The rod carries the push and pull of an air cylinder's piston to the tooling. Measure from its tip.

- Piston seats on a shoulder at 36.6 mm. Its bore there is Ø12.2 for 3 mm, then M12 × 1 for 9.2 mm. It is tightened with 30 N·m while a 17 mm spanner holds the rod.
- Guide bush Ø20; the finished rod is to be f7. A rubber lip seal, Ø19.4 free, is pushed on over the tip.
- With the rod in, the cover's outer face lies 8.3 mm behind the tip and the seal groove starts at 9.65 mm.
- Tooling: M10 screw, 12 mm in the tip.
- 3,117 N push, 2,803 N pull, and end blows of 17.8 kN.
- Slides 10.2 mm at up to 500 mm/s in unlubricated air, indoors.
- 20,000 a year.

A seal and a bush running in dry air want a hard, smooth surface, so the rod is C45, turned, ground to 19.93 mm and plated with 20 µm of hard chrome. That brings it to 19.97 mm, within f7.

The weakest section is the M12 × 1 stud: 17,800/96 = 185 MPa in a blow, which C45 carries, as it yields above 300 MPa. A pilot of Ø12.16, 1.5 mm long, centres the piston, and the thread's run-out ends inside the piston's 3 mm plain bore.

The spanner flats are 17 mm across and end 8 mm from the tip, run-out included. In use they therefore never enter the cover or reach the seal. The seal must cross them when it is pushed on, though. At full diameter the step at their end would stand nearly 0.3 mm above the free lip and could cut it, and a 0.3 mm radius on its edge would still leave an upright wall below, for a lip that sags into the flats. The rod is therefore turned down to 19.12 mm from the tip to 8.3 mm, just behind the flats. Plated, that is 19.16 mm, so the free lip passes their edges with 0.12 mm to spare all round. A 30° ramp then widens the lip, which starts on a slope and not on an edge. The ramp ends 9 mm from the tip, 0.65 mm short of the seal groove with the rod in. The flats are 8.8 mm wide at this diameter, and at 30 N·m the spanner presses on them with about 170 MPa on average, which C45 carries.

The M10 hole has 15 mm of full thread, and is drilled deeper for the tap's lead.

CAD program (CadQuery, mm):

```python
"""Rod. Tip on z = 0, stud for the piston toward +Z."""

import math
import cadquery as cq

STROKE, STROKE_OVER = 10, 0.2  # 10 +1/0: the stops lie a little further apart, so that no tolerance shortens it
TRAVEL = STROKE + STROKE_OVER
ROD_D = 20
ROD_IN = 8  # the rod's tip ahead of the front face when retracted
BODY_L = 46
EDGE = 0.3  # edge break
DRILL_POINT = 140
REAR_WALL = 5
BORE_DEPTH = BODY_L - REAR_WALL
PISTON_L = 12.4
LAND_RECESS = 0.2
PISTON_OUT = BORE_DEPTH - PISTON_L - TRAVEL  # its front face, rod out
ROD_PLAY = 0.07  # ground size; f7 once it is chromed
ROD_RAMP, ROD_RAMP_ANGLE = 0.7, 30  # widens the seal from the neck to the full diameter
FLATS = 17
FLATS_L = 8
FLATS_R = 1
ROD_RAMP_AT = FLATS_L + EDGE  # behind the flats, so that the seal passes their edges untouched
ROD_THREAD, ROD_PITCH, ROD_THREAD_L = 10, 1.5, 15  # M10
TAP_LEAD = 2.5  # pitches that a tap goes past the full thread
ROD_TAPPED = ROD_THREAD_L + TAP_LEAD * ROD_PITCH
ROD_DRILL, ROD_DRILL_L, ROD_MOUTH = 8.5, 21.5, 11
PILOT_D, PILOT_L, PILOT_PLAY = 12.2, 1.5, 0.04  # centres the piston
STUD_D, STUD_PITCH, STUD_L, STUD_CHAMFER = 12, 1, PISTON_L - LAND_RECESS, 0.7  # M12 x 1, right through the piston
STUD_RUNOUT = 1.5 * STUD_PITCH  # from the pilot to the full thread
PILOT_BORE_L = PILOT_L + STUD_RUNOUT  # the piston's thread starts behind the run-out, so that it seats on the shoulder
ROD_L = ROD_IN + TRAVEL + PISTON_OUT  # tip to shoulder


def tan(degrees):
    return math.tan(math.radians(degrees))


def point_length(d):
    """Height of the cone that a drill of diameter d leaves."""
    return d / 2 / tan(DRILL_POINT / 2)


r, pilot, stud = (ROD_D - ROD_PLAY) / 2, (PILOT_D - PILOT_PLAY) / 2, STUD_D / 2
end = ROD_L + STUD_L
neck = r - ROD_RAMP * tan(ROD_RAMP_ANGLE)  # round the flats, narrower than the free seal
rod = (
    cq.Workplane("XZ")
    .polyline([
        (0, 0), (neck - EDGE, 0), (neck, EDGE), (neck, ROD_RAMP_AT), (r, ROD_RAMP_AT + ROD_RAMP), (r, ROD_L - EDGE), (r - EDGE, ROD_L),
        (pilot, ROD_L), (pilot, ROD_L + PILOT_L), (stud, ROD_L + PILOT_BORE_L),
        (stud, end - STUD_CHAMFER), (stud - STUD_CHAMFER, end), (0, end),
    ])
    .close()
    .revolve(360, (0, 0, 0), (0, 1, 0))
)
tapped_hole = (
    cq.Workplane("XZ")
    .polyline([
        (0, 0), (ROD_MOUTH / 2, 0), (ROD_THREAD / 2, (ROD_MOUTH - ROD_THREAD) / 2), (ROD_THREAD / 2, ROD_TAPPED),
        (ROD_DRILL / 2, ROD_TAPPED), (ROD_DRILL / 2, ROD_DRILL_L), (0, ROD_DRILL_L + point_length(ROD_DRILL)),
    ])
    .close()
    .revolve(360, (0, 0, 0), (0, 1, 0))
)
flats = (  # spanner flats, with a round run-out
    cq.Workplane("XY")
    .rarray(FLATS + ROD_D, 1, 2, 1)
    .box(ROD_D, 2 * ROD_D, 2 * FLATS_L)
    .edges("|Y")
    .fillet(FLATS_R)
)

result = rod.cut(tapped_hole).cut(flats)
```
